We need the front cover for a humanoid robot's chest, three a year. Measure from the neck's axis and the floor. Eight M3 threads face forwards, 48 mm ahead of the axis, at these sideways and height positions: ±41/1379, ±109/1370, ±137/1275 and ±130/1236; each may sit 0.37 mm off. The back cover meets yours in the plane of the axis, where its half-width is 142 at height 1215, 152 from 1310 to 1360, 146 at 1397 and 126 at 1407. End yours at height 1215: below it the back cover's flanks come forward, up to 1214.5, and an RFID reader reaches up to 1212. Clear the 66 mm shoulder drives, on a sideways axis at height 1336, and two hanging lugs, 20 mm fore and aft, which pass the top between 101 and 126 out. Also clear the neck's housing, 56 wide and reaching 26 forward, with a 22 mm square cable guide 54 to each side. It works indoors and takes only knocks and hands.

The cover is a large curved skin that carries no load, and only three are needed a year, so it is printed in PA12 powder and painted. Its outline follows the back cover's at the seam and stops 0.25 mm short of the shared plane, half of a 0.5 mm gap.

The wall is 3 mm, and 4 over the bulge of the breast. Along the bulge's top, from height 1354, it is 8 to 10 and thins out upwards. Eight columns, 9.5 across, run back from the skin to the threads. Each leaves 2 mm under the screw's head, which lies in a 6.4 mm well. The holes are 3.8 for M3: that gives 0.4 mm to every side, enough for threads that sit 0.37 off.

The shoulder openings are 72 across, at least 3 mm clear of the drives all round, and from 117 out they run on through the front of the skin. The lugs' slots and the neck's opening leave 1 mm in front, except in the middle, where a V, 42 wide at the top and down to height 1394, opens the collar before the neck. A shallow groove, 1.5 wide, runs under the collar, and two 9 mm holes pierce the upper corners.

CAD program (FreeCAD, mm):

```python
"""Chest cover."""

import math

import FreeCAD as App
import Part
from FreeCAD import Vector


def polar(radius, angle):
    return radius * math.cos(math.radians(angle)), radius * math.sin(math.radians(angle))


def both(value):
    return -value, value


def symmetric(half):
    """A whole outline from its half at u >= 0."""
    return [*half, *((-p[0], *p[1:]) for p in reversed(half) if p[0])]


def flipped(points):
    return [(-p[0], *p[1:]) for p in points]


SHOULDER_Z = 1336
WALL = 3
SEAM = 0.5
BOSS_D = 9.5
TORSO_ROWS = [(1106, -124, 124, -66, 76, 5), (1160, -131, 131, -73, 82, 5), (1215, -142, 142, -80, 86, 5), (1260, -149, 149, -83, 88, 5), (1310, -152, 152, -84, 88, 5),
              (1360, -152, 152, -83, 85, 5), (1383, -151, 151, -79, 80, 5), (1397, -146, 146, -70, 71, 5), (1405, -137, 137, -59, 60, 5), (1407, -126, 126, -47, 48, 5)]
BREAST_ROWS = [(1238, -30, 30, -76, -20, 5), (1256, -74, 74, -85, -20, 5), (1284, -106, 106, -90, -20, 6), (1320, -126, 126, -91, -20, 7), (1358, -126, 126, -88, -20, 7), (1388, -112, 112, -72, -20, 7)]
DRIVE_D = 66
NECK_TOWER, GUIDE_X = 56, 54
DECK_Z = 1396
COVER_BOTTOM = 1215
SHOULDER_NOTCH = [(117, 1372, 3), (117, 1328, 4), (160, 1297), (160, 1372)]
COLLAR_LINE, COLLAR_SEAM = [(124, 1371), (106, 1389.5), (70, 1393), (0, 1390)], 1.5
COVER_SCREWS = symmetric([(41, 1379), (109, 1370), (137, 1275), (130, 1236)])
COVER_SEAT = -48
COVER_HOLE = 3.8  # for M3: over 250 mm, printed cover and printed frame differ by up to 0.75
LUG_W = 20
AXES = {"x": Vector(1, 0, 0), "y": Vector(0, 1, 0), "z": Vector(0, 0, 1)}


def corners(points):
    """For each corner (u, v) or (u, v, radius) of a closed outline: where its arc starts, its middle and its end."""
    out = []
    for before, point, after in zip([points[-1], *points], points, [*points[1:], points[0]]):
        at = Vector(point[0], point[1], 0)
        a, b = ((Vector(p[0], p[1], 0) - at).normalize() for p in (before, after))
        radius = point[2] if len(point) > 2 else 0
        if radius:
            half = math.acos(max(-1, min(1, a.dot(b)))) / 2
            reach = radius / math.tan(half)
            out.append((at + a * reach, at + (a + b).normalize() * (radius / math.sin(half) - radius), at + b * reach))
        else:
            out.append((at, None, at))
    return out


def outline(points):
    edges, bends = [], corners(points)
    for (start, middle, end), following in zip(bends, [*bends[1:], bends[0]]):
        if middle is not None:
            edges.append(Part.Arc(start, middle, end).toShape())
        if (following[0] - end).Length > 1e-6:
            edges.append(Part.LineSegment(end, following[0]).toShape())
    return Part.Face(Part.Wire(edges))


def rect(u0, u1, v0, v1, radius=0):
    return [(u0, v0, radius), (u1, v0, radius), (u1, v1, radius), (u0, v1, radius)]


def pad(axis, start, end, points):
    """An outline in (x, z) extruded along y, or in (x, y) along z."""
    face = outline(points)
    if axis == "y":
        face.rotate(Vector(0, 0, 0), AXES["x"], 90)
    face.translate(AXES[axis] * start)
    return face.extrude(AXES[axis] * (end - start))


def holes(start, end, d, spots):
    """Cylinders along y at the (x, z) spots."""
    return [Part.makeCylinder(d / 2, abs(end - start), Vector(x, min(start, end), z), AXES["y"]) for x, z in spots]


def spline(points, first_tangent, last_tangent):
    """A cubic spline through the points at parameters 0, 1, 2..., with the given derivatives at its ends."""
    last = len(points) - 1
    sweep = [(points[0] + first_tangent * (1 / 3), 0.0)]
    for k in range(1, last):
        left = 1 / 4 if k == 1 else 1 / 6
        right = 1 / 4 if k == last - 1 else 1 / 6
        known, factor = sweep[-1]
        pivot = 1 - left - right - left * factor
        sweep.append(((points[k] - known * left) * (1 / pivot), right / pivot))
    poles = [points[-1], points[-1] - last_tangent * (1 / 3)]
    for known, factor in reversed(sweep):
        poles.append(known - poles[-1] * factor)
    poles.append(points[0])
    poles.reverse()
    curve = Part.BSplineCurve()
    curve.buildFromPolesMultsKnots(poles, [4] + [1] * (last - 1) + [4], [float(k) for k in range(last + 1)], False, 3)
    return curve.toShape()


def section(z, x0, x1, y0, y1, n, seam):
    """A rounded outline at height z, as two splines that meet at its sides (seam 0) or at its front and back (seam 90)."""
    middle, edges = Vector((x0 + x1) / 2, (y0 + y1) / 2, z), []
    full = lambda v: math.copysign(abs(round(v, 12)) ** (2 / n), v)
    for first in (seam, seam + 180):
        fine = [middle + Vector(full(c) * (x1 - x0) / 2, full(s) * (y1 - y0) / 2, 0) for c, s in (polar(1, first + k * 0.45) for k in range(401))]
        run = [0.0]
        for a, b in zip(fine, fine[1:]):
            run.append(run[-1] + (b - a).Length)
        points, i = [fine[0]], 0
        for k in range(1, 14):
            s = run[-1] * k / 14
            while run[i + 1] <= s:
                i += 1
            points.append(fine[i] + (fine[i + 1] - fine[i]) * ((s - run[i]) / (run[i + 1] - run[i])))
        points.append(fine[-1])
        edges.append(spline(points, *(Vector(*polar(run[-1] / 14, first + turn), 0) for turn in (90, 270))))
    return Part.Wire(edges)


def even(rows):
    """Rows at even steps, on curves that pass through the given ones and never overshoot them."""
    steps = [math.hypot(b[0] - a[0], max(abs(v - u) for u, v in zip(a[1:5], b[1:5]))) for a, b in zip(rows, rows[1:])]
    rates = [[(v - u) / h for u, v in zip(a, b)] for a, b, h in zip(rows, rows[1:], steps)]
    slopes = [rates[0], *([2 * p * q / (p + q) if p * q > 0 else 0 for p, q in zip(a, b)] for a, b in zip(rates, rates[1:])), rates[-1]]
    out, count = [], 2 * len(rows) + 2
    for i in range(count):
        s, k = i * sum(steps) / (count - 1), 0
        while k < len(steps) - 1 and s > steps[k]:
            s, k = s - steps[k], k + 1
        t, h = s / steps[k], steps[k]
        out.append([(1 + 2 * t) * (1 - t) ** 2 * a + t * (1 - t) ** 2 * h * p + t * t * (3 - 2 * t) * b + t * t * (t - 1) * h * q for a, b, p, q in zip(rows[k], rows[k + 1], slopes[k], slopes[k + 1])])
    return out


def body(rows, wall=0.0, seam=0, closed=False):
    """A smooth solid through the rows. With a wall it is the room inside, which runs out at the bottom, and at the top unless that is closed."""
    rows, inward = even(rows), (1, -1, 1, -1)
    if wall:
        inner = []
        for k, row in enumerate(rows):
            a, b = rows[max(k - 1, 0)], rows[min(k + 1, len(rows) - 1)]
            leans = [(b[i] - a[i]) * way / (b[0] - a[0]) for i, way in enumerate(inward, 1)]
            drop = wall * math.sin(math.atan(sum(leans) / 4))
            inner.append([row[0] - drop, *(row[i] + way * (wall * math.hypot(1, lean) - lean * drop) for i, (way, lean) in enumerate(zip(inward, leans), 1)), row[5]])
        inner[0][0] = rows[0][0] - 1
        inner[-1][0] = rows[-1][0] + (-wall if closed else 1)
        rows = inner
    return Part.makeLoft([section(*row, seam) for row in rows], True, False, False, 8)


def torso_openings():
    """For the shoulder drives, the lugs and the neck's base."""
    outlines = [rect(x - 15, x + 15, *both(LUG_W / 2 + 1), 2) for x in both(114)]
    outlines += [rect(*both(GUIDE_X + 12), -12, 12, 2), rect(*both(NECK_TOWER / 2 + 1), -27, 40, 6)]
    return [Part.makeCylinder((DRIVE_D + 6) / 2, 320, Vector(-160, 0, SHOULDER_Z), AXES["x"]),
            *(pad("z", DECK_Z - 2, 1420, points) for points in outlines)]


def cover_holes(seat, way, spots):
    return holes(seat, seat + way * 2, COVER_HOLE, spots) + holes(seat + way * 2, way * 120, 6.4, spots)


line = symmetric(COLLAR_LINE)
torso = body(TORSO_ROWS, seam=90)

hollow = body(TORSO_ROWS, WALL, seam=90, closed=True)
hollow = hollow.fuse(body(BREAST_ROWS[1:-1], WALL + 1, seam=0, closed=True))
for boss in holes(COVER_SEAT, -120, BOSS_D, COVER_SCREWS):
    hollow = hollow.cut(boss)

seam = pad("y", -120, -50, [*line, *((x, z + COLLAR_SEAM) for x, z in reversed(line))])
seam = seam.cut(torso.translated(Vector(0, 1, 0)))

part = torso.cut(seam)
part = part.fuse(body(BREAST_ROWS))
part = part.cut(hollow)
part = part.common(Part.makeBox(400, 120 - SEAM / 2, 1420 - COVER_BOTTOM, Vector(-200, -120, COVER_BOTTOM)))

openings = [pad("y", 0, -120, points) for points in (SHOULDER_NOTCH, flipped(SHOULDER_NOTCH), [(0, 1394), (26, 1410), (-26, 1410)])]
openings += torso_openings()
openings += cover_holes(COVER_SEAT, -1, COVER_SCREWS)
openings += holes(-120, -20, 9, [(x, 1386) for x in both(138)])
for opening in openings:
    part = part.cut(opening)

result = part.removeSplitter()
Part.show(result)
```
